When a wheel brakes hard, it pushes with 4 kN at the ground and tries to fold its leg fore or aft. Tie the leg's column to the chassis side rail.

Heights are above ground. The column is held at its top, at 1,176 mm. The tie's line starts on the column's axis at 735 mm and climbs at 45° toward the middle of the robot. A lug on the column takes two M16 screws on that line, 200 and 250 mm from the axis. The rail's inner face reaches from 1,200 to 1,290 mm, with corners rounded to 12 mm; the flat between them, from 1,212 to 1,278 mm, can be welded to, and the lug's face will be set to suit your thickness, up to 20 mm.

The leg must come off without cutting. Mud, stones, washing. Four per robot, 80 a year.

First the force. The tie's line passes 312 mm from the column's top, so 4 kN at the ground becomes 4 × 1,176 / 312 = 15 kN along it, pushing or pulling.

A flat strip of S355, 50 × 12 mm, does this. At a screw hole 390 mm² remain, or 39 MPa; the lap joint's 6 mm offset adds up to 116 MPa of bending, still well below yield. Pushing is the harder case, as 425 mm stand free between upper screw and the rail's flat. Taken as pinned and loaded in line, the strip buckles at about 83 kN, 5.5 times the load.

The strip lies on the rail's inner face and overlaps its flat by about 65 mm, for welds along its edges. The lower end is screwed, so the leg comes off and the strip stays on the chassis.

Ends are fully rounded, which leaves no corners to catch mud. The outline is laser-cut from plate. The two 17.5 mm holes are drilled only after welding, in a jig on the leg's mounting, because welding would shift them.

The model, in CadQuery:

```python
"""Leg brace. Leads the wheel's push from the foot of the column into the side rail, past the rail's end weld.

Drawn lying flat: x runs up the tie's line from the column's axis, and z = 0 is the face on the rail.
BRACE_END is the centre of the upper rounding.
"""

import cadquery as cq

CLEAR = {3: 3.4, 4: 4.5, 5: 5.5, 6: 6.6, 8: 9, 10: 11, 12: 13.5, 16: 17.5, 4.8: 5.5}
BRACE = (50, 12)
BRACE_BOLTS = (200, 250)
BRACE_END = 715

width, thickness = BRACE
brace = (
    cq.Workplane("XY")
    .center((BRACE_BOLTS[0] + BRACE_END) / 2, 0)
    .slot2D(BRACE_END - BRACE_BOLTS[0] + width, width)
    .extrude(thickness)
)
bolt_holes = (
    cq.Workplane("XY")
    .pushPoints([(x, 0) for x in BRACE_BOLTS])
    .circle(CLEAR[16] / 2)
    .extrude(thickness)
)

result = brace.cut(bolt_holes)
```
